The poles of our 1000 V disconnector stand on separate moulded insulators, 60 mm wide at 80 mm pitch, in front of an upright panel. We need the piece that fills the gap between two neighbours, once near the top and once near the bottom.

Take the midpoint between two M6 tie rods as datum. The rods run from pole to pole through the piece, one 7 mm nearer the panel and one 7 mm further off, each in an insulating sleeve 8 mm outside. The insulators' flat faces reach 17 mm towards the panel and 18 mm away from it, and 12 to 13 mm up and down.

Allow 4 kN of lasting clamp a rod (200 MPa on 20.1 mm²). A short circuit adds 240 N sideways, acting 75 mm in front of the datum. It lives indoors beside warm, live copper and must not feed a fire. We use 20,000 a year.

The piece has to keep two insulators 20 mm apart under a clamp that never lets go. Glass-filled, flame-retardant polyamide insulates and is stiff enough for that, and 20,000 a year pays for an injection mould.

At 25 × 32 mm it covers nearly all of the insulators' flat faces. A solid block would sink and warp as it cooled, so it is cored from one end, leaving 2.5 mm outer walls and a 2.5 mm floor. Two tubes share the clamp round the rods, and a rib ties them to the walls. The open end has about 390 mm² of section, so 8 kN gives 21 MPa.

The fault adds 240 N × 75 mm = 18 Nm. Over 29.5 mm between the front and back walls that is 610 N, or 10 MPa on 25 × 2.5 mm. This is less than the clamp pressure, so the joint stays shut.

The bores clear the sleeves from 8.3 mm up, and half a degree of draft lets the part leave the mould.

CAD program (build123d, mm):

```python
"""Spacer. The origin is the midpoint between the rods, at the open end; x runs up, y away from the panel and z along the rods."""

from math import radians, tan
from build123d import *

PITCH = 80
DRAFT = 1
BLOCK_W = 60
BLOCK_R = 1.5
ROD_GAP = 14
SLEEVE_HOLE = 8.3
SPACER_L, SPACER_H, SPACER_W, SPACER_WALL = PITCH - BLOCK_W, 25, 32, 2.5
ON_FLOOR = (Align.CENTER, Align.CENTER, Align.MIN)

depth, slope = SPACER_L - SPACER_WALL, tan(radians(DRAFT / 2))
bore, boss = SLEEVE_HOLE / 2, SLEEVE_HOLE / 2 + 2
with BuildPart() as spacer:
    with BuildSketch():
        RectangleRounded(SPACER_H, SPACER_W, BLOCK_R)
    extrude(amount=SPACER_L, taper=DRAFT / 2)
    with BuildSketch():  # cored out from one end, round two tubes and a rib
        RectangleRounded(SPACER_H - 2 * SPACER_WALL, SPACER_W - 2 * SPACER_WALL, 1)
    extrude(amount=depth, taper=DRAFT / 2, mode=Mode.SUBTRACT)
    with BuildSketch(Plane.XY.offset(depth)):
        Rectangle(1.5 * SPACER_WALL, SPACER_W - SPACER_WALL)
    extrude(amount=-depth, taper=DRAFT / 2)
    with GridLocations(0, ROD_GAP, 1, 2):
        Cone(boss, boss + depth * slope, depth, align=ON_FLOOR)
        Cone(bore + SPACER_L * slope, bore, SPACER_L, align=ON_FLOOR, mode=Mode.SUBTRACT)

result = spacer.part
```
